A clamp closes on the end of a thin carbon tube, and its M5 screw passes straight through both walls. I need something inside the tube so that the drilled walls don't cave in.

The tube is 12 square outside and 10 inside. The clamp covers its last 26 mm, with the screw in the middle, 13 mm from the end. The clamp squeezes the tube by only 0.01 a side, but allow for up to 260 N sideways on the tube, reversing with every pick. The part goes in by hand from the open end, and must stay put until the screw is through. Hosed daily. 240 a year.

The walls need backing over the whole clamped length, so this is a plain block, 10 square and 26 long, that fills the tube under the clamp. A sleeve round the screw would support only the edges of the hole.

Acetal suits it: light, unhurt by water, and soft enough to push in without splitting the carbon. Its size matches the tube's inside, so it holds itself by a push fit until the screw arrives. The long corners are cut by 1 mm, and both ends have a 0.5 mm lead-in.

The cross hole is 5.5, clearance for the M5, with 2.25 mm of block left on each side. It sits at mid length, so the block goes in either end first. Each one is milled standing and then cross-drilled.

CAD program (FreeCAD, mm):

```python
"""Outer block."""

import FreeCAD as App
import Part
from FreeCAD import Vector

CLEARANCE = {3: 3.4, 4: 4.5, 5: 5.5, 6: 6.6, 8: 9, 10: 11}
LEAD = 0.5
OUTER_TUBE = 12
OUTER_WALL = 1
CLAMP_H = 26


def square(side, corner, z):
    h = side / 2
    c = h - corner
    points = [(h, -c), (h, c), (c, h), (-c, h), (-h, c), (-h, -c), (-c, -h), (c, -h)]
    outline = [Vector(x, y, z) for x, y in points]
    return Part.Face(Part.makePolygon(outline + outline[:1]))


inside = OUTER_TUBE - 2 * OUTER_WALL

block = square(inside, 1, -CLAMP_H / 2).extrude(Vector(0, 0, CLAMP_H))
ends = [e for e in block.Edges if abs(abs(e.CenterOfMass.z) - CLAMP_H / 2) < 1e-6]
block = block.makeChamfer(LEAD, ends)
block = block.cut(Part.makeCylinder(CLEARANCE[5] / 2, inside, Vector(0, inside / 2, 0), Vector(0, -1, 0)))

result = block
Part.show(result)
```
